The base of a robot's thumb looks like a ball. This part is the ball's visible middle. It hides a gear and turns with the thumb's yoke through 110°, and no opening may show below the yoke's neck. It carries no load beyond touch. Make 400 a year.

Origin at the ball's centre, z along the swing axis:
- The yoke's drum, 29.7 mm across, reaches from z = -10 to -2. Its neck, 11 mm wide, leaves toward +x above z = -2.
- The neck has an M1.6 thread in each flank, at x = 16, z = 1.3.
- A fixed flange, 26 mm across, lies between z = -12.2 and -10.2, on a floor at -12.2.
- The fixed part around it is hollowed to a 19.3 mm radius. Above the floor it stands only behind the ball, where the neck's screws never come.
- A separate cap of 19 mm radius starts at z = 10.9. Its spigot, 29.7 mm across, reaches down to z = 9.3 inside this part.
- This part goes on over the drum from below.

A ball of 19 mm radius continues the cap and turns 0.3 mm clear of the fixed hollow. I mill it from 6061, the sphere first and the inside after it in a nest, and polish it because it shows.

It reaches from z = -12 to 10.5, so it clears the floor by 0.2 mm and the cap by 0.4. The bore is 29.8 mm for the drum and the cap's spigot. That bore can't run to the bottom: at z = -12 the sphere is only 29.5 mm across. Below z = -10 it therefore narrows to 26.6 mm, which still clears the flange and leaves a wall of 1.4 mm.

The slot for the neck starts at z = -2.2. Everything under it is a closed ring, so no gap shows at any swing. The slot clears the neck by 0.06 mm a side, and two M1.6 screws, one through each side, pull the part onto the neck. Their heads, 3 mm across and 1.6 mm high, sit 6.7 mm from the middle, so their outer edges stand about 0.35 mm out of the ball. That is more than the 0.3 mm to the fixed hollow, but the heads never turn as far as that. Above z = 6.6 the slot widens to 15.4 mm.

CAD program (CadQuery, mm):

```python
"""Ball bowl. A closed band, so that the ball shows no opening at any swing."""

import cadquery as cq

BALL = 19
BALL_SEAM = 10.5
BALL_BORE = 14.9
NECK = 5.5
YOKE_LOW = -5
NECK_LOW = -2
NECK_PLAY = 0.06
BOWL_SCREW, BOWL_SEAT = (16, 1.3), 6.7  # one on each side of the neck
GEAR_WIDE = 5
CARRIER_FLOOR = -12.2
FLANGE = 26


def disc(d, low, high):
    """An upright cylinder between two heights."""
    return cq.Workplane("XY", origin=(0, 0, low)).circle(d / 2).extrude(high - low)


def slot(half_width, low):
    """A block that opens the bowl towards +x, from a height upwards."""
    return cq.Workplane("XY", origin=(0, 0, low)).box(30, 2 * half_width, 30 - low, centered=(False, True, False))


GEAR_LOW = YOKE_LOW - GEAR_WIDE

bowl = (
    cq.Workplane("XY")
    .sphere(BALL)
    .rotate((0, 0, 0), (0, 0, 1), 180)
    .intersect(disc(50, CARRIER_FLOOR + 0.2, BALL_SEAM))
    .cut(disc(2 * BALL_BORE, GEAR_LOW, 30))
    .cut(disc(FLANGE + 0.6, -30, 0))
    .cut(slot(NECK + NECK_PLAY, NECK_LOW - 0.2))
    .cut(slot(NECK + 2.2, 6.6))
    .cut(cq.Workplane("XZ").center(*BOWL_SCREW).circle(1.7 / 2).extrude(12, both=True))
)
for side in (-1, 1):
    seat = (
        cq.Workplane("XZ", origin=(0, side * BOWL_SEAT, 0))
        .center(*BOWL_SCREW)
        .circle(3.2 / 2)
        .extrude(-side * (20 - BOWL_SEAT))
    )
    bowl = bowl.cut(seat)

result = bowl
```
